Something must keep a circuit board's copper off the motor it is soldered to. The motor's steel can is earthed, and the board lies flat across its back, at 6 V.

The can is 17 mm across. From its axis: a bearing boss of 5 mm stands in the middle and passes through a 5.2 hole in the board. Three solder tabs, each 1.2 x 0.3 mm with the long side along x, stand at (0, 6.1), (0, -6.1) and (-4.3, 0), and also pass through the board. The board's seats in the case leave 0.2 mm between board and can. A rubber gasket runs along the can's side wall, and nothing may get between them.

It stays inside a closed case at up to 50 °C, but has to stand the heat of soldering nearby. One per servo, 200,000 a year.

A 0.2 mm gap and 6 V ask for a film, not a moulded part. PET of 0.2 mm fills the gap, so the board rests on it, and it insulates far beyond the need. The soldering is done on the board's far side, and the board shields the film from most of the heat.

The disc is 16.6 mm across. That keeps its edge 0.2 inside the can all round, away from the gasket.

The middle hole is 5.2, like the board's, and centres the disc on the boss. The three tabs pass through slots 1.8 x 0.6, which leave 0.15 beside each tab and 0.3 at its ends. The film then drops over all three without being threaded on, and the earth tab, alone on its side, shows which way round it goes.

The disc is cut from film with a matched punch and die.

The model, in FreeCAD:

```python
"""Insulator. A disc of film between the earthed can and the board's copper, slit for the motor's tabs."""

import FreeCAD as App
import Part
from FreeCAD import Vector

TAB_Y = 6.1
EARTH_TAB_X = -4.3
TAB_W = 1.2
TAB_T = 0.3
INSULATOR_D, INSULATOR_T = 16.6, 0.2
BOARD_BOSS_HOLE_D = 5.2
MOTOR_TABS = [(0, TAB_Y), (0, -TAB_Y), (EARTH_TAB_X, 0)]  # two terminals, and the can's earth


def slot(x, y):
    x0, x1 = x - TAB_W / 2, x + TAB_W / 2
    y0, y1 = y - TAB_T, y + TAB_T
    outline = Part.Wire([
        Part.LineSegment(Vector(x0, y0, 0), Vector(x1, y0, 0)).toShape(),
        Part.Arc(Vector(x1, y0, 0), Vector(x1 + TAB_T, y, 0), Vector(x1, y1, 0)).toShape(),
        Part.LineSegment(Vector(x1, y1, 0), Vector(x0, y1, 0)).toShape(),
        Part.Arc(Vector(x0, y1, 0), Vector(x0 - TAB_T, y, 0), Vector(x0, y0, 0)).toShape(),
    ])
    return Part.Face(outline).extrude(Vector(0, 0, INSULATOR_T))


disc = Part.makeCylinder(INSULATOR_D / 2, INSULATOR_T)
disc = disc.cut(Part.makeCylinder(BOARD_BOSS_HOLE_D / 2, INSULATOR_T))
for x, y in MOTOR_TABS:
    disc = disc.cut(slot(x, y))

result = disc
Part.show(result)
```
